This part hangs a stepper motor under the deck of a bench pump; a belt runs from it up through the deck. Datum: x = 0 at the motor's flange face, positive toward the belt; y = 0 at its shaft, positive to the rear; z = 0 at the deck's underside.

- Motor: 42.3 mm square, 0.28 kg, centre of mass 20 mm behind the flange; M3 threads on a 31 mm square, 22 mm pilot. Shaft at z -46.2.
- The motor must rise 4.5 mm to take the belt, and drop 1 mm to tighten it.
- M4 threads above the deck at (9, -15), (26, -15) and (9, 17.5).
- The upper pulley, 20.7 mm across and 9 mm long, is centred at x 19.7, y 4 and reaches down to z 0.1. Its belt hangs from it.
- Belt pull is 28 N upward at x 19.7. It may tilt the motor by 0.2 degrees at most.
- Walls at x 33.5 and y 24.5, floor at z -72.
- 400 a year, indoors.

The motor's flange stands upright and the threads lie overhead, so the part is an angle: one piece of 2.5 mm DC01 steel, laser cut, bent once and zinc plated. It is 44 mm wide, with a top of 32 mm and a leg of 68 mm.

**Thickness.** Belt and motor weight bend the leg with 28 x 18.5 + 2.8 x 21 = 577 N mm. Over the 28 mm above the motor's screws that tilts it 577 x 28 / (210,000 x 57) = 0.0013 rad, or 0.08 degrees. Sheet of 1.5 mm would tilt 4.6 times as far, past the limit.

**Slots.** The pilot's slot is 22.4 mm wide and the four screw slots 3.4 mm. All allow 4.5 mm up and 1 mm down.

**Belt window.** It measures 13 x 23 mm, which leaves 2 mm at each end of the pulley and about 1 mm beside it.

**Holes.** The three are 4.5 mm. Two lie only 1.75 mm from the bend and would be pulled out of shape, so they are drilled after bending.

CAD program (build123d, mm):

```python
"""Motor bracket."""

import math
from build123d import *

SHEET = 1.5
M3_CLEAR = 3.4
M4_CLEAR = 4.5
BLOCK_END = 97
BLOCK_L = 30
HOLDER_X = BLOCK_END - BLOCK_L / 2
BRACKET_SCREWS = [(-8, -19), (9, -19), (-8, 13.5)]  # these carry the motor
POCKET_X = 3
POCKET_L = 20
SCREW_Z = 9
THRUST_H = 4.5
THRUST_X = HOLDER_X + POCKET_X - POCKET_L / 2
CLIP_T = 0.7
TOOTHED_L = 9
PULLEY_X = THRUST_X + THRUST_H + CLIP_T  # the upper pulley's end nearer the motor
CENTRES = 56.87
BELT_X = PULLEY_X + TOOTHED_L / 2
MOTOR_X = 65
MOTOR_Y = -4
MOTOR_Z = SCREW_Z - math.sqrt(CENTRES**2 - MOTOR_Y**2)
MOTOR_HOLES = [(x, y) for x in (-15.5, 15.5) for y in (-15.5, 15.5)]  # NEMA 17
BRACKET_T, BRACKET_W, BRACKET_BELOW, PILOT_SLOT = 2.5, 44, 22, 22.4
SLACK, TAKE_UP = 4.5, 1  # the motor rises so far that the belt passes its pulley's flange
BELT_WINDOW_L, BELT_WINDOW_W, WINDOW_R = 13, 23, 2


def rounded(*corners):
    """A polygon of (x, y) or (x, y, radius) corners."""
    with BuildSketch() as outline:
        Polygon(*[c[:2] for c in corners], align=None)
        for x, y, radius in (c for c in corners if len(c) == 3):
            fillet(outline.vertices().sort_by_distance((x, y, 0))[0], radius)
    return outline.sketch.face() if outline.sketch.face().normal_at().Z > 0 else -outline.sketch.face()


def bracket_slots():
    with BuildSketch() as slots:
        with Locations((0, (SLACK - TAKE_UP) / 2)):
            SlotCenterToCenter(SLACK + TAKE_UP, PILOT_SLOT, rotation=90)
            with Locations(*MOTOR_HOLES):
                SlotCenterToCenter(SLACK + TAKE_UP, M3_CLEAR, rotation=90)
    return slots.sketch


def bracket_holes(screws=BRACKET_SCREWS):
    with BuildSketch() as holes:
        with Locations((BELT_X - MOTOR_X, -MOTOR_Y)):
            RectangleRounded(BELT_WINDOW_L, BELT_WINDOW_W, WINDOW_R)
        with Locations(*[(HOLDER_X + x - MOTOR_X, y - MOTOR_Y) for x, y in screws]):
            Circle(M4_CLEAR / 2)
    return holes.sketch


t, reach, axis = BRACKET_T, BLOCK_END - MOTOR_X, MOTOR_Z + SHEET
with BuildPart() as bracket:
    with BuildSketch(Plane.XZ):
        add(rounded((0, 0, 2 * t), (reach, 0), (reach, -t), (t, -t, t), (t, axis - BRACKET_BELOW), (0, axis - BRACKET_BELOW)))
    extrude(amount=BRACKET_W / 2, both=True)
    for plane, holes in ((Plane.XY, bracket_holes()), (Plane(origin=(t, 0, axis), x_dir=(0, 1, 0), z_dir=(1, 0, 0)), bracket_slots())):
        with BuildSketch(plane):
            add(holes)
        extrude(amount=-t, mode=Mode.SUBTRACT)

result = bracket.part
```
